A floating core half in a hinged cover has to be pushed onto its mate, and I need the spring for it. Set the datum at the middle of the core's back.

The cover's roof is 2.5 mm above the core when the unit is shut. When it opens, the core moves 0.8 mm away from the roof and must still be pressed against its stops. Shut, the force should be about 20 N, in the middle, so that the core can rock and settle flat on both legs.

The spring is dropped in through the open cover, between stops 12.1 mm apart. Under the roof there is 41.6 mm of length, and at 19 mm either side of the middle the feet are guided between faces 11.6 mm apart. The core then traps it. It stays loaded for years in an indoor panel, unserviced. We build 50,000 units a year.

Only 2.5 mm of height is available but over 40 mm of length, which suits a bowed leaf better than coils. It is stamped and bent from 0.4 mm stainless 301, which needs no plating.

A flat seat 3.5 mm long bears on the middle of the core, so the core can rock. Two arms rise at 7.5° to flat feet under the roof. The leaf is 11.2 mm wide to drop between the stops, and 40.5 mm long.

Each arm is formed 5° steeper than it sits, about 1.4 mm over its 16 mm. The seat bends too, so as a cantilever its lever runs 18 mm, to the middle: 3 × 190,000 × 0.06 × 1.4 / 18³ = 8.2 N, or about 16 N for the pair. That is 4 N short. Before the spring is made, the extra bend must go up from 5° to 6°, about 1.7 mm, which gives about 20 N. With the core 0.8 mm lower, about 10 N of that is left.

Stress in the middle is 10 N × 18 mm / 0.3 mm³ = 600 MPa, which hard 301 carries for good. The bends have an inner radius of 4 mm, ten thicknesses, so they don't crack.

The model, in FreeCAD:

```python
"""Core spring. A bowed leaf as fitted: its seat bears on the core at z = 0, its feet on the cover's roof."""

import math
import FreeCAD as App
import Part
from FreeCAD import Vector

HEIGHT = 70
COVER_WALL = 1.1
CORE_TOP_Z = 66.4
SPRING_T, SPRING_W, SPRING_R = 0.4, 11.2, 4  # it drops in between the stops
SPRING_SEAT, SPRING_FOOT, SPRING_ANGLE = 4, 2.3, 7.5
SPRING_RISE = HEIGHT - COVER_WALL - CORE_TOP_Z - SPRING_T
SPRING_KNEE = SPRING_SEAT / 2 + SPRING_RISE / math.tan(math.radians(SPRING_ANGLE))

top, tip = SPRING_RISE + SPRING_T, SPRING_KNEE + SPRING_FOOT
# the leaf's corners lie this far to the side of its middle line's corners
miter = SPRING_T / 2 * math.tan(math.radians(SPRING_ANGLE / 2))


def bends(shape, *levels):
    """The edges across the leaf at these heights, without those at its tips."""
    return [e for e in shape.Edges
            if abs(e.Length - SPRING_W) < 1e-3
            and abs(e.CenterOfMass.x) < tip - 1e-3
            and any(abs(e.CenterOfMass.z - z) < 1e-3 for z in levels)]


outline = [
    (-tip, top), (-SPRING_KNEE + miter, top),
    (-SPRING_SEAT / 2 + miter, SPRING_T), (SPRING_SEAT / 2 - miter, SPRING_T),
    (SPRING_KNEE - miter, top), (tip, top),
    (tip, SPRING_RISE), (SPRING_KNEE + miter, SPRING_RISE),
    (SPRING_SEAT / 2 + miter, 0), (-SPRING_SEAT / 2 - miter, 0),
    (-SPRING_KNEE - miter, SPRING_RISE), (-tip, SPRING_RISE),
]
points = [Vector(x, -SPRING_W / 2, z) for x, z in outline]
spring = Part.Face(Part.makePolygon(points + points[:1])).extrude(Vector(0, SPRING_W, 0))

# outsides of the bends, then their insides
spring = spring.makeFillet(SPRING_R + SPRING_T, bends(spring, 0, top))
spring = spring.makeFillet(SPRING_R, bends(spring, SPRING_T, SPRING_RISE))

result = spring
Part.show(result)
```
